When a folding wheel carrier swings into its working position, a flat metal tongue comes down over an aluminium beam. This pad fills the gap and sets the wheel's height, on which a cant measurement depends.

- Gap between tongue and beam: 5 mm.
- Tongue: 45 mm wide. It has two M4 threads 16 mm apart along its length; the outer one is 12 mm from the tongue's end.
- Beam: 40 mm wide, with two open slots 6.2 mm wide, 10 mm either side of its middle, running in the tongue's direction.
- Force: 415 N at worst, pressing only, with small rubbing movements.
- It meets the beam anew at each unfolding and must not mark it.
- Rain and grit; 80 pieces a year.

Acetal slides on anodised aluminium without marking it, takes up hardly any water and comes as flat 5 mm sheet. Plain extruded sheet runs some tenths of a millimetre over its nominal thickness, which would shift the wheel's height, so the sheet is bought planed to 5 ± 0.1 mm. Its own thickness then fills the gap, and no face of the pad needs machining. The outline is laser-cut, and the two holes are drilled and countersunk in a jig.

The pad is 32 x 36 mm with 3 mm corners. At 36 mm wide it rests on the beam's middle land and on both outer ones. About 600 mm² touch once slots and countersinks are taken off, so 415 N makes 0.7 MPa. That is low enough to keep creep, and with it any drift of the wheel's height, small.

The 10 mm countersinks face the beam. An M4 head is 9 mm across and sits 0.5 mm below the surface, so steel doesn't reach the beam until the pad has worn by that much.

The model, in FreeCAD:

```python
"""Tongue pad."""

import FreeCAD as App
import Part
from FreeCAD import Vector

SIDES = (-1, 1)
CLEAR = {3: 3.4, 4: 4.5, 5: 5.5}
PAD = (32, 36, 5)
PAD_PITCH = 16


def drilled(d, depth, points, sink):
    """The room that these holes take; sink is a countersink's diameter."""
    radius = d / 2
    sink_depth = sink / 2 - radius
    rooms = []
    for point in points:
        cone = Part.makeCone(sink / 2, radius, sink_depth, point)
        bore = Part.makeCylinder(radius, depth - sink_depth, point + Vector(0, 0, sink_depth))
        rooms.append(cone.fuse(bore))
    return rooms


PAD_HOLES = drilled(CLEAR[4], PAD[2], [Vector(side * PAD_PITCH / 2, 0, 0) for side in SIDES], sink=10)

pad = Part.makeBox(*PAD, Vector(-PAD[0] / 2, -PAD[1] / 2, 0))
corners = [edge for edge in pad.Edges if abs(edge.CenterOfMass.z - PAD[2] / 2) < 1e-6]
pad = pad.makeFillet(3, corners)
pad = pad.cut(PAD_HOLES)

result = pad
Part.show(result)
```
